The stabilizer bridges the two tail frames of a twin-boom UAV, and carries the elevator and its servo.

Datum: middle of the leading edge, at mid-thickness; x right, y forward, z up, mm.
- Frames: inner faces at x ±144.5. A 5 carbon spar runs through at y −16. Each frame has a socket 11.3 across and 3.5 deep at y −49, and 2.2 tapping screws coming inward at y −7 and −61.
- Elevator: 281 wide, nose radius 6.5, turning ±20° on a 2 mm rod at y −75.5, held at both ends.
- Servo on a cover from below, 38 by 35 about y −47, with screws at x ±23. Its arm rises at x 12.5, y −41.5, and pushes 12.5 N.
- The servo's plug, 8 by 2.7, arrives through the left frame's socket.
- Air load about 8 N. Sun and cold, 0 to 40 °C.
- Quantity: 20 a year.

With 8 N of air load and a carbon spar inside, the shell can be thin: about 0.8 mm of sintered PA12, 16 mm thick and 68 mm deep. It is sintered on end, so section and spar bore lie in the layers. Four ribs with oval windows keep its shape and let powder and the servo's plug pass.

A spigot 11 mm across on each end fits the frame's socket. Together with the spar it fixes the angle, and its 9 mm bore lets the plug through. The screws bite into bosses at the ends. Over the last 8 mm the section swells to 24 mm, which gives the joint a broad foot.

Lugs 3 mm thick at both ends hold the hinge rod and are drilled. They leave 1 mm each side of the elevator: that one grows in the sun, while the carbon spar holds the stabilizer to its length. Walls round the servo bay tie the skins together where the opening cuts them.

CAD program (build123d, mm):

```python
"""Stabilizer. Origin 6 below the brief's datum, under the middle of its leading edge."""

from build123d import *

SKIN = 0.7
GAP = 0.5
PLAY = 0.3
PILOT = 1.7
BOSS = 6
SPAR_COLLAR = 8
HINGE_BORE = 2.05
BOOM_X = 156
TAIL_W = 23
STAB_HALF, STAB_CHORD, STAB_T, STAB_Z, STAB_NOSE = BOOM_X - TAIL_W / 2, 68, 16, 6, 26
STAB_RIBS = (55, 100)
STAB_SCREW_Y = (-7, -61)
STAB_SCREW_GRIP = 10
TAIL_SPAR = dict(d=5, bore=4, y=-16, z=STAB_Z, reach=164)
SPIGOT_Y, SPIGOT_D, SPIGOT_BORE, SPIGOT_L = -49, 11, 9, 3  # clocks the stabilizer and passes the elevator servo's plug
ELEVATOR_Y = -75.5
LUG_T = 3
ROOT_BLEND = ((8, 0), (4, 0.6), (1.5, 2), (0, 4))  # from the root, and how far the stabilizer's section has grown
SERVO_OFFSET = 5.5
SERVO_TOP = 8
ARM_R = 16
ARM_RISE = 2.5
COVER_T = 1.2
ELEVATOR_BAY = dict(u=19, v=17.5, ear=2, screws=46, turn=0, skin=STAB_T / 2, face=7.2, point=0)
ELEVATOR_BAY_AT = (0, -47, STAB_Z)
LEAD_V, LEAD_NOTCH = 9.5, (9, 4.5)  # passes a three-pin servo plug
X = Vector(1, 0, 0)
Z = Vector(0, 0, 1)
ADD = Mode.ADD
CUT = Mode.SUBTRACT
ON_BASE = (Align.CENTER, Align.CENTER, Align.MIN)
FAR = 400
ALL = (-FAR, FAR)


def about(middle, size):
    return middle - size / 2, middle + size / 2


def block(x, y, z, mode=ADD, at=Plane.XY):
    """A box between the given faces."""
    with Locations(at * Pos(sum(x) / 2, sum(y) / 2, sum(z) / 2)):
        Box(abs(x[1] - x[0]), abs(y[1] - y[0]), abs(z[1] - z[0]), mode=mode)


def bosses(spots, along, d, length, mode=ADD):
    """Cylinders that start at the spots."""
    with Locations(*(Plane(spot, z_dir=along) for spot in spots)):
        Cylinder(d / 2, length, align=ON_BASE, mode=mode)


def holes(spots, along, d, depth):
    bosses(spots, along, d, depth, CUT)


def prism(sketch, plane, span, mode=ADD):
    """The sketch, drawn on the plane and extruded between two distances from it."""
    extrude(plane.offset(span[0]) * sketch, span[1] - span[0], dir=plane.z_dir, mode=mode)


def outline(*points):
    with BuildSketch() as sketch:
        with BuildLine():
            Polyline(*points, close=True)
        make_face()
    return sketch.sketch


def ovals(*rows):
    with BuildSketch() as sketch:
        for x, y, a, b in rows:
            with Locations((x, y)):
                Ellipse(a, b)
    return sketch.sketch


def slots(spots, length, width, angle=0):
    with BuildSketch() as sketch:
        with Locations(*spots):
            SlotOverall(length, width, rotation=angle)
    return sketch.sketch


def bay_outline(bay, grow=0.0):
    """With an ear for each of the cover's screws, unless it is shrunk."""
    u, v = bay["u"] + grow, bay["v"] + grow
    with BuildSketch() as sketch:
        if bay["point"]:
            add(outline((-u, -v), (u, -v), (bay["point"] + grow, -1.5 - grow / 3), (bay["point"] + grow, 1.5 + grow / 3), (u, v), (-u, v)))
        else:
            Rectangle(2 * u, 2 * v)
        if grow >= 0:
            SlotCenterToCenter(bay["screws"], BOSS + 1 + 2 * grow, rotation=bay["turn"])
    return sketch.sketch


def cover_screws(bay):
    return [Vector(u, 0, -bay["face"]).rotate(Axis.Z, bay["turn"]) for u in about(0, bay["screws"])]


def lead_notch(bay, at, lead_v):
    block((-bay["u"] - 5, 1 - bay["u"]), about(lead_v, LEAD_NOTCH[0]), about(0, LEAD_NOTCH[1]), CUT, at)


def bay_walls(bay, at, lead_v):
    """The walls round a servo, the bosses of its cover's screws and the notch for its lead."""
    span = (-bay["skin"] - 1, bay["skin"] + 8)
    prism(bay_outline(bay, 1.1), at, span)
    prism(bay_outline(bay, -0.5), at, span, CUT)
    lead_notch(bay, at, lead_v)


def bay_openings(bay, at, output_v):
    """The cover's recess, its screws' pilots and the slot for the servo arm."""
    prism(bay_outline(bay, PLAY), at, (-bay["skin"] - 1, COVER_T - bay["face"]), CUT)
    holes([at.from_local_coords(spot) for spot in cover_screws(bay)], at.z_dir, PILOT, 8)
    prism(slots([(bay["ear"] + SERVO_TOP + ARM_RISE, output_v)], 20, 4.2, 90), at, (0, ARM_R), CUT)


def strut_section(front, rear, width, nose, heel, inset=0.0):
    """A round nose toward +y, flat sides and a heel with round corners; x is across."""
    half, front, rear, nose, heel = width / 2 - inset, front - 1.15 * inset, rear + inset, nose - 1.15 * inset, max(heel - inset, 0.4)
    with BuildSketch() as sketch:
        with BuildLine():
            Bezier((half, front - nose), (half, front - nose / 2), (0.6 * half, front + 0.35 * nose), (-0.6 * half, front + 0.35 * nose), (-half, front - nose / 2), (-half, front - nose))
            FilletPolyline((-half, front - nose), (-half, rear), (half, rear), (half, front - nose), radius=heel)
        make_face()
    return sketch.sketch


along = Plane((0, 0, STAB_Z), x_dir=-Z, z_dir=X)
bay, spar = Plane(ELEVATOR_BAY_AT), (TAIL_SPAR["y"], STAB_Z)
with BuildPart(mode=Mode.PRIVATE) as frame:
    for x in STAB_RIBS:
        for side in (-1, 1):
            block(about(side * x, SKIN + 0.1), ALL, about(STAB_Z, STAB_T))
    prism(ovals((-45, STAB_Z, 17, 5)), Plane.YZ, ALL, CUT)
    for side in (-1, 1):
        bosses([(side * STAB_HALF, *spar)], X * -side, TAIL_SPAR["d"] + PLAY + 2, 2 * SPAR_COLLAR)
        bosses([(side * STAB_HALF, y, STAB_Z) for y in STAB_SCREW_Y], X * -side, BOSS, STAB_SCREW_GRIP + 1)
    bay_walls(ELEVATOR_BAY, bay, -LEAD_V)
with BuildPart(mode=Mode.PRIVATE) as room:
    prism(strut_section(0, -STAB_CHORD, STAB_T, STAB_NOSE, 1.2, SKIN + 0.08), along, about(0, 2 * (STAB_HALF - LUG_T + GAP)))
    add(frame.part, mode=CUT)
with BuildPart() as stabilizer:
    prism(strut_section(0, -STAB_CHORD, STAB_T, STAB_NOSE, 1.2), along, about(0, 2 * (STAB_HALF - ROOT_BLEND[0][0])))
    for side in (-1, 1):
        loft([along.offset(side * (STAB_HALF - back)) * strut_section(grown, -STAB_CHORD, STAB_T + 2 * grown, STAB_NOSE + grown, 1.2) for back, grown in ROOT_BLEND], ruled=True)
        prism(slots([(ELEVATOR_Y + 5, STAB_Z)], 20, 10), Plane.YZ, sorted((side * (STAB_HALF - LUG_T), side * STAB_HALF)))
    bosses([(-STAB_HALF - SPIGOT_L, SPIGOT_Y, STAB_Z)], X, SPIGOT_D, 2 * (STAB_HALF + SPIGOT_L))
    chamfer([e for side in (0, -1) for e in stabilizer.edges().group_by(Axis.X)[side]], 0.3)
    add(room.part, mode=CUT)
    for side in (-1, 1):
        holes([(side * (STAB_HALF - LUG_T - 1), SPIGOT_Y, STAB_Z)], X * side, SPIGOT_BORE, 10)
        holes([(side * STAB_HALF, y, STAB_Z) for y in STAB_SCREW_Y], X * -side, PILOT, STAB_SCREW_GRIP + 2)
    holes([(-FAR / 2, *spar)], X, TAIL_SPAR["d"] + PLAY, FAR)
    holes([(-FAR / 2, ELEVATOR_Y, STAB_Z)], X, HINGE_BORE, FAR)
    bay_openings(ELEVATOR_BAY, bay, SERVO_OFFSET)

result = stabilizer.part
```
